A robot's head turns on a fixed upright stem. This part sits on the stem and limits the turn, so that cables aren't torn. Heights are from the top of the head's base plate.

- Stem: 8 mm, with two flats 6 mm apart that run fore and aft, from 2.5 mm up. A spacer's top is at 3 mm. The M8 thread for a thin nut begins at 7 mm.
- Stops on the turning plate: two 10 mm screw heads, from 1.6 to 7.6 mm high, 28 mm from the axis, at 92.7° to each side of straight ahead.
- Four other screw heads, 2.2 mm high, circle at 16 mm and must pass.
- Stop the head at 65° each way.
- Torque: up to 6 N m.
- 150 a year.

The angle fixes the width. At 65° a screw head's centre is 27.7° from the arm's middle line, or 13 mm off it. Less the head's 5 mm radius, the arm must be 8 mm to each side, so it is 16 mm wide. It reaches 30 mm forward, so the head meets the straight edge before the rounded corner.

It is 5 mm thick: from the spacer at 3 mm to 8 mm, above the start of the thread, so the nut clamps it. It clears the four low heads by 0.8 mm.

The stem's flats are only 5.3 mm long, and from 7 mm up the thread notches their edges, so I count only the lower 4 mm of the arm's thickness. If they take all 6 N m, each carries 1.7 kN, with a peak near 320 MPa. That is over mild steel's 235 MPa, so I choose S355. The window has 0.1 mm of play on the flats. A flat, laser-cut plate is enough, zinc plated.

The model, in FreeCAD:

```python
"""Stop arm. Sits on the flats of the fixed stem, between two screw heads on the head's base plate: the pan stops.
X is forward, and z = 0 is the arm's underside, 3 mm above the top of that plate."""

import FreeCAD as App
import Part
from FreeCAD import Vector

STOP_ARM_T = 5
STOP_ARM_HALF = 8
STOP_ARM_R = 28
STEM_FLATS = 6


def pad(u0, u1, v0, v1, r, z, amount):
    """A rectangle with corner radius r, extruded upwards from z."""
    box = Part.makeBox(u1 - u0, v1 - v0, amount, Vector(u0, v0, z))
    return box.makeFillet(r, [e for e in box.Edges if e.BoundBox.ZLength > amount / 2])


w, flats = STOP_ARM_HALF, STEM_FLATS / 2 + 0.05
arm = pad(-10, STOP_ARM_R + 2, -w, w, 4, 0, STOP_ARM_T)
window = pad(-4.1, 4.1, -flats, flats, 1, -1, STOP_ARM_T + 2)

result = arm.cut(window)
Part.show(result)
```
